- Closes the top of a quadcopter's hub and carries its handle, battery tray and satellite receiver. 120 a year.
- Datum: hub centre, seen from above; y rearward, x toward the aircraft's left side.
- Four root blocks on the diagonals: M3 threads 90 mm out, 23 mm to either side. Their flat tops are 44 mm wide at the nose and end 102 mm out.
- Hub walls: outer faces 88 mm from the centre.
- Battery tray: M3 at (±29, ±62); its latch spring's seat screw, M3, at (0, 56).
- Two handle feet: M3 at (±64.2, -25) and (±64.2, -13).
- Receiver: M3 at (-68, 14) and (-68, 38); its lead passes at (-68, 26) in a grommet for a 6 mm hole.
- Load: the aircraft hangs from the handle, 80 N at each foot with jerks included.
- Outdoors, -20 to 45 °C.

Everything that mates here is flat and held by M3 screws, so a laser-cut sheet does the job with no second set-up. I take 7075-T6, 1.5 mm thick, and have it anodised after cutting, since the bare alloy pits outdoors.

The handle sets the thickness. Each foot pulls 80 N on a 95 mm span between two root-block screws, 28 mm from one end: 80 x 28.4 x 66.4 / 94.8 = 1,590 N mm. A 30 mm strip less one screw hole has a section modulus of 10 mm³, which gives about 160 MPa. The alloy yields near 500 MPa.

The outline is a 176 mm square, flush with the walls. Its corners are cut off 102.5 mm from the centre, about where the blocks' flat tops end, and are rounded to 3 mm. Screw holes are 3.4 mm, which takes up small errors between four separate blocks. The receiver's lead gets its 6 mm hole.

The model, in FreeCAD:

```python
"""Top plate."""

from math import cos, radians, sin, sqrt, tan

import FreeCAD as App
import Part
from FreeCAD import Vector


def corners(x, y):
    return [(-x, -y), (x, -y), (x, y), (-x, y)]


CLEAR = {2: 2.4, 2.5: 2.9, 3: 3.4, 4: 4.5}  # ISO 273 medium
DIAGONALS = (225, 315, 45, 135)  # arms 1 and 2 are the front ones
HUB_Z, HUB_HALF, HUB_INSIDE = 363, 88, 60
PLATE = 1.5
FLOOR_Z = HUB_Z + PLATE
ROOF_Z = FLOOR_Z + HUB_INSIDE + PLATE
BLOCK_WIDTH = 44
BLOCK_TOE = 130
BLOCK_SCREWS = [(90, -23), (90, 23)]
POST_SPOTS = corners(29, 62)
GNSS_AT = (-68, 26)
GNSS_SPOTS = [(0, -12), (0, 12)]
LEAD_HOLE = 6
SPRING_Y = 56
HANDLE_Y = -19
STRAP_CORNER, STRAP_TURN, STRAP_FLAT, STRAP_CROWN = 40, 66, 4, 125
STRAP_HALF = STRAP_CORNER * (1 - cos(radians(STRAP_TURN))) + STRAP_FLAT * sin(radians(STRAP_TURN)) + STRAP_CROWN * cos(radians(STRAP_TURN))
ANCHOR_SPOTS = [(-14, -6), (-14, 6)]
SIDES = [App.Placement(Vector(0, 0, 0), App.Rotation(Vector(0, 0, 1), a)) for a in DIAGONALS]
ANCHORS = [
    App.Placement(Vector(0, HANDLE_Y, ROOF_Z), App.Rotation(Vector(0, 0, 1), a))
    * App.Placement(Vector(STRAP_HALF, 0, 0), App.Rotation())
    for a in (0, 180)
]


def in_plan(frames, spots):
    """Where these spots of each frame lie, seen from above."""
    places = [frame.multVec(Vector(x, y, 0)) for frame in frames for x, y in spots]
    return [(place.x, place.y) for place in places]


def on_diagonals(spots):
    return in_plan(SIDES, spots)


def rounded_polygon(points, radius):
    points = [Vector(x, y, 0) for x, y in points]
    arcs = []
    for i, point in enumerate(points):
        back = (points[i - 1] - point).normalize()
        ahead = (points[(i + 1) % len(points)] - point).normalize()
        half_angle = back.getAngle(ahead) / 2
        inward = (back + ahead).normalize()
        setback = radius / tan(half_angle)
        middle = point + inward * (radius / sin(half_angle) - radius)
        arcs.append((point + back * setback, middle, point + ahead * setback))
    edges = []
    for i, (start, middle, end) in enumerate(arcs):
        edges.append(Part.LineSegment(arcs[i - 1][2], start).toShape())
        edges.append(Part.Arc(start, middle, end).toShape())
    return Part.Face(Part.Wire(edges))


def plate_outline(lobes):
    """The hub's square, its corners cut off short of the root blocks' noses; with lobes, which this plate doesn't have, they would run out along the noses."""
    half, notch = BLOCK_WIDTH / 2, HUB_HALF * sqrt(2) - BLOCK_WIDTH / 2
    corner = [(notch, -half), (BLOCK_TOE, -half), (BLOCK_TOE, half), (notch, half)] if lobes else [(notch, -half), (notch, half)]
    return rounded_polygon(on_diagonals(corner), 3)


plate = plate_outline(lobes=False).extrude(Vector(0, 0, PLATE))
anchors = in_plan(ANCHORS, ANCHOR_SPOTS)
screws = [*on_diagonals(BLOCK_SCREWS), *POST_SPOTS, *anchors, (0, SPRING_Y), *[(GNSS_AT[0] + x, GNSS_AT[1] + y) for x, y in GNSS_SPOTS]]
holes = [Part.makeCylinder(CLEAR[3] / 2, PLATE, Vector(x, y, 0)) for x, y in screws]
holes.append(Part.makeCylinder(LEAD_HOLE / 2, PLATE, Vector(*GNSS_AT, 0)))  # receiver lead

result = plate.cut(holes)
Part.show(result)
```
